Each corner of a spraying drone stands on a leg, 2,000 a year, that must carry 400 N upward at its foot, 258 mm out, in a hard landing; all positions here are in mm out from a point at the tank's corner and up from the ground. The tank holds the leg in a fork between heights 209 and 249, whose drafted sides stand 26.1 mm apart at the top and 26.9 mm at the bottom, with 4.5 mm holes in both sides at (17.5, 238) and (23, 218), and an M5 wing screw at (5, 361) clamps its top to a plate that lies on its left at two corners and on its right at the other two, under a ceiling at 379 with two screw bosses, at -7 and 17 out, that hang down to 371. A separate foot laps on beside it from 132 to 236 out, filling one half of the width, with screws through the foot at (150, 37.8) and (226, 22.4); expect chemicals, mud and hosing.

The foot stands far outboard, so bending governs. At the fork it is 400 N x 0.235 m = 94 N m. An I-section puts the material where that counts: 26 mm wide, about 31 mm deep there, with 2.4 mm flanges and a 3.2 mm web. Its section modulus of about 1,950 mm³ gives 48 MPa, and the slimmer stretch below the fork reaches about 51 MPa.

PA6-GF30 is stiff enough and moulds the curved beam in one shot, parted in the middle of the web.

At the lap only half the width remains, so the flanges grow to 3.4 mm and the web is thickened. The cut for the foot begins on a slope, because a square step would start a crack. Bending alone gives about 43 MPa there. The one-sided section also twists, and I expect about 95 MPa in all, which a drop test must confirm.

The top has a hexagonal pocket for an M5 nut on both sides, so one moulding serves all four corners.

The part in CadQuery (millimetres):

```python
"""Support skid."""

import math
import cadquery as cq

DRAFT, FINE_DRAFT, SEAT = 1, 0.6, 0.05  # SEAT is the play between the skid's bosses and each side of the fork
BIG_PILOT = 3.4
WELD_Z = 249
LEG_HALF = 13
LEG = [(4, 370, 11), (8, 296, 13), (17, 240, 16), (30, 192, 15), (50, 146, 13.5), (82, 92, 13), (124, 43, 14), (252, 17.2, 11.5)]  # out, up, half depth; deeper at the lap
LEG_FLANGE, LAP_FLANGE, LEG_WEB, LAP_WEB, GATE_BOSS = 2.4, 3.4, 1.6, 4, LEG_HALF + 0.4
LEG_TOP_BOLT, LEG_BOLTS, LAP_BOLTS, LAP_FROM, LAP_TO, LAP_RUN_OUT = (5, 361), [(17.5, 238), (23, 218)], [(150, 37.8), (226, 22.4)], 132, 236, 26
LUG_T = 5
NUT_FLATS = 7.92
NUT_SUNK = 5


def tan(degrees):
    return math.tan(math.radians(degrees))


def oblong(x0, x1, y0, y1):
    return [(x0, y0, 0), (x1, y0, 0), (x1, y1, 0), (x0, y1, 0)]


def moved_in(corners, inset):
    """The corners with each side moved in by the inset; radii follow."""
    out = []
    for k, (x, y, r) in enumerate(corners):
        before, after = corners[k - 1], corners[(k + 1) % len(corners)]
        u = cq.Vector(x - before[0], y - before[1], 0).normalized()
        v = cq.Vector(after[0] - x, after[1] - y, 0).normalized()
        turn = u.cross(v).z
        shift = (v - u) * (inset / turn)
        out.append((x + shift.x, y + shift.y, r and max(r - math.copysign(1, turn) * inset, 0.4)))
    return out


def outline(corners, z=0, inset=0):
    """A closed wire of straights and arcs at height z."""
    corners = moved_in(corners, inset)
    points, n = [cq.Vector(x, y, z) for x, y, _ in corners], len(corners)
    sides = [points[(k + 1) % n] - points[k] for k in range(n)]
    turns = [sides[k - 1].getAngle(sides[k]) for k in range(n)]
    wanted = [corners[k][2] * math.tan(turns[k] / 2) for k in range(n)]
    room = [min(1, 0.98 * sides[k].Length / max(wanted[k] + wanted[(k + 1) % n], 1e-9)) for k in range(n)]
    back = [wanted[k] * min(room[k - 1], room[k]) for k in range(n)]
    edges = []
    for k, p in enumerate(points):
        u, v = sides[k - 1].normalized(), sides[k].normalized()
        if back[k]:
            edges.append(cq.Edge.makeTangentArc(p - u * back[k], u, p + v * back[k]))
        edges.append(cq.Edge.makeLine(p + v * back[k], points[(k + 1) % n] - v * back[(k + 1) % n]))
    return cq.Wire.assembleEdges(edges)


def skin(*wires):
    return cq.Solid.makeLoft(list(wires), True)


def slab(corners, z0, z1, draft=DRAFT, inset=0):
    """The outline drawn from z0 to z1, narrowing by its draft."""
    return skin(outline(corners, z0, inset), outline(corners, z1, inset + abs(z1 - z0) * tan(draft)))


def waisted(corners, z0, z1, draft=DRAFT, inset=0):
    """The outline drafted both ways from a parting at z = 0."""
    return skin(*(outline(corners, z, inset + abs(z) * tan(draft)) for z in (z0, 0, z1)))


def peg(x, y, d, z0, z1, draft=DRAFT):
    """A round of diameter d at z0, narrowing toward z1."""
    h = abs(z1 - z0)
    return cq.Solid.makeCone(d / 2, d / 2 - h * tan(draft), h, cq.Vector(x, y, z0), cq.Vector(0, 0, math.copysign(1, z1 - z0)))


def cored(x, y, d, z0, z1):
    """A hole that two pins form, meeting at z = 0."""
    return [peg(x, y, d, 0, z, -FINE_DRAFT) for z in (z0, z1)]


def sized(spots, d):
    return [(x, y, d) for x, y in spots]


def group(shapes):
    return cq.Workplane("XY").newObject(shapes)


def lug_faces(z):
    """The inner and the outer face of one side of the tank's fork at height z, from the middle of the skid."""
    draft = (WELD_Z - z) * tan(FINE_DRAFT)
    return LEG_HALF + SEAT + draft, LEG_HALF + LUG_T - draft


def leg_outline():
    """The skid's side view: out along x, up along y."""
    line = [cq.Vector(s, z, 0) for s, z, _ in LEG]
    runs = [(b - a).normalized() for a, b in zip(line, line[1:])]
    ways = [runs[0], *(a + b for a, b in zip(runs, runs[1:])), runs[-1]]
    radii = [6, *[400] * (len(line) - 3), 40, 4]

    def flank(side):
        out = []
        for p, w, row, r in zip(line, ways, LEG, radii):
            q = p + cq.Vector(w.y, -w.x, 0).normalized() * (side * row[2])
            out.append((q.x, q.y, r))
        return out

    return flank(1) + flank(-1)[::-1]


def pocket(s, flange):
    return slab(leg_outline(), s * LEG_WEB, s * (LEG_HALF + 1), -FINE_DRAFT, flange)


def upright(s):
    return slab([(-50, LEG[5][1] - 132, 0), (LEG[5][0] + 300, LEG[5][1] + 300, 0), (-50, 400, 0)], 0, s * (LEG_HALF + 2), -DRAFT)


def leg_beam():
    bosses = [(*LEG_TOP_BOLT, 13.6, LEG_HALF + 0.1), *((x, y, 9, lug_faces(y)[0] - SEAT) for x, y in LEG_BOLTS), *((x, y, 9, LEG_HALF) for x, y in LAP_BOLTS), (*LEG[3][:2], 9, GATE_BOSS)]
    holes = [(*LEG_TOP_BOLT, 5.2), *sized(LEG_BOLTS + LAP_BOLTS, BIG_PILOT - 0.1)]
    beam = (
        cq.Workplane(obj=waisted(leg_outline(), -LEG_HALF, LEG_HALF, FINE_DRAFT))
        .cut(group([room for s in (-1, 1) for room in (pocket(s, LAP_FLANGE), pocket(s, LEG_FLANGE).intersect(upright(s)))]))
        .union(group([peg(x, y, d, s * h, 0, -DRAFT) for x, y, d, h in bosses for s in (-1, 1)]))
        .cut(group([half for hole in holes for half in cored(*hole, -LEG_HALF - 1, LEG_HALF + 1)]))
    )
    for s in (-1, 1):  # the wing screw's nut is pressed into one of these
        nut = cq.Workplane("XY", origin=(*LEG_TOP_BOLT, s * (LEG_HALF - NUT_SUNK))).polygon(6, 2 * NUT_FLATS / math.sqrt(3)).extrude(s * (NUT_SUNK + 1))
        beam = beam.cut(nut)
    return beam.cut(peg(*LEG[3][:2], 5, -GATE_BOSS, GATE_BOSS - 3))


# no notch where the lap begins
run_out = (
    cq.Workplane("XZ", origin=(0, 120, 0))
    .polyline([(LAP_FROM - LAP_RUN_OUT, -LEG_HALF - 1), (300, -LEG_HALF - 1), (300, 0), (LAP_FROM - 5, 0)])
    .close()
    .extrude(140)
    .edges("|Y")
    .edges(cq.selectors.NearestToPointSelector((LAP_FROM - 5, 50, 0)))
    .fillet(14)
)
knee = (
    cq.Workplane(obj=slab(oblong(LAP_FROM - 15, LAP_BOLTS[0][0] + LAP_RUN_OUT, 0, 120), LEG_WEB - 0.5, LAP_WEB, 60))
    .cut(peg(*LAP_BOLTS[0], 6, 0, LEG_HALF))
    .intersect(slab(leg_outline(), 0, LAP_WEB + 1, DRAFT, 1))
)
skid = (
    leg_beam()
    .union(knee)  # a thicker web where half the section bears the landing
    .cut(run_out)  # the foot laps on here
    .cut(slab(oblong(LAP_TO, 300, -20, 120), 0, LEG_HALF + 1, -DRAFT))
)

result = skid
```
